- Loops round a tripod leg and closes the force of its length clamp. It also carries the brace that holds the leg open.
- Datum: the leg's centreline. Y runs across the leg towards the clamp; X points away from the tripod's centre.
- Two 12 mm tubes run along the leg at Y -17.3 and +17.3. The band is fixed to the first. The second must move freely, and a shoe on it reaches Y 24.85.
- Between them slides a wooden bar, 15 mm in X and 25 mm in Y. A screw head standing 1.8 mm out of its inner face at Y -7 must be caught here at full length.
- A threaded boss with a 7.9 mm neck points out along +Y. Its flange, 11.5 mm across, lies inside the band with its back at Y 25.8; it is 1.6 mm thick at the neck, and its front is coned down to 0.5 mm at the rim. A knob in it pushes the shoe with up to 300 N.
- A brace fork with a 3.9 mm peg seats at X -9.25, Y 0, and pulls with 49 N.
- 1,500 a year, dry rooms.

A closed loop in tension is a light way to take 300 N, so I bend C260 strip, 1.5 mm thick and 11.5 mm wide, and weld its ends together. Each side carries 150 N. At the 4 mm hole for the fork's peg that is 150 / (7.5 x 1.5), about 13 MPa in tension; bending at the clamp end is to be tested.

Inside, the loop is 15.5 mm wide, so the wood passes with 0.25 mm on each face and the screw head still catches by about 1.5 mm. Towards the fixed tube the sides close in at 17 degrees each and wrap it at 6 mm radius. The knob's pull then seats the band on the tube. Solder and two 2 mm rivets, for which I drill 2.1 mm holes, keep it from sliding along.

The clamp end lies at Y 27.8 inside, which leaves room for the boss's flange ahead of the shoe. Its corners also have a 6 mm radius, and the flange pulls on them. The neck passes through an 8 mm hole.

The part in OpenSCAD (millimetres):

```openscad
// Band.

$fn = 96;

LUG_W = 30;
WASHER_T = 0.8;
FORK_PEG = 4;
EAR_T = 3;
TUBE_D = 12;
TUBE_Y = LUG_W / 2 + WASHER_T + EAR_T / 2;
STRIP = 1.5;
BAND_W = 11.5;
BAND_INSIDE = 15.5;
BAND_R = TUBE_D / 2;
BAND_GAP = 4.5;
BAND_KINK = 17;
BAND_Y1 = TUBE_Y + TUBE_D / 2 + BAND_GAP;
BAND_APEX = -TUBE_Y - BAND_R / sin(BAND_KINK);  // the strip narrows to hug the fixed tube
BAND_RIVET_HOLE = 2.1;
BAND_RIVET_Z = 2.6;
BOSS_D = 8;

// The space inside the band as a profile, grown by an even margin.
module outline(grow) {
    half = BAND_INSIDE / 2 + grow;
    apex = BAND_APEX - grow / sin(BAND_KINK);
    kink_y = apex + half / tan(BAND_KINK);
    y1 = BAND_Y1 + grow;
    r = BAND_R + grow;
    offset(r = r)
        offset(delta = -r)
            polygon([[0, apex], [half, kink_y], [half, y1], [-half, y1], [-half, kink_y]]);
}

module boss_hole() {
    rotate([-90, 0, 0])
        cylinder(d = BOSS_D, h = 50);
}

module peg_hole() {
    rotate([0, -90, 0])
        cylinder(d = FORK_PEG, h = 50);
}

module rivet_holes() {
    for (z = [-BAND_RIVET_Z, BAND_RIVET_Z])
        translate([0, 0, z])
            rotate([90, 0, 0])
                cylinder(d = BAND_RIVET_HOLE, h = 50);
}

module band() {
    difference() {
        linear_extrude(height = BAND_W, center = true)
            difference() {
                outline(STRIP);
                outline(0);
            }
        boss_hole();
        peg_hole();
        rivet_holes();
    }
}

band();
```
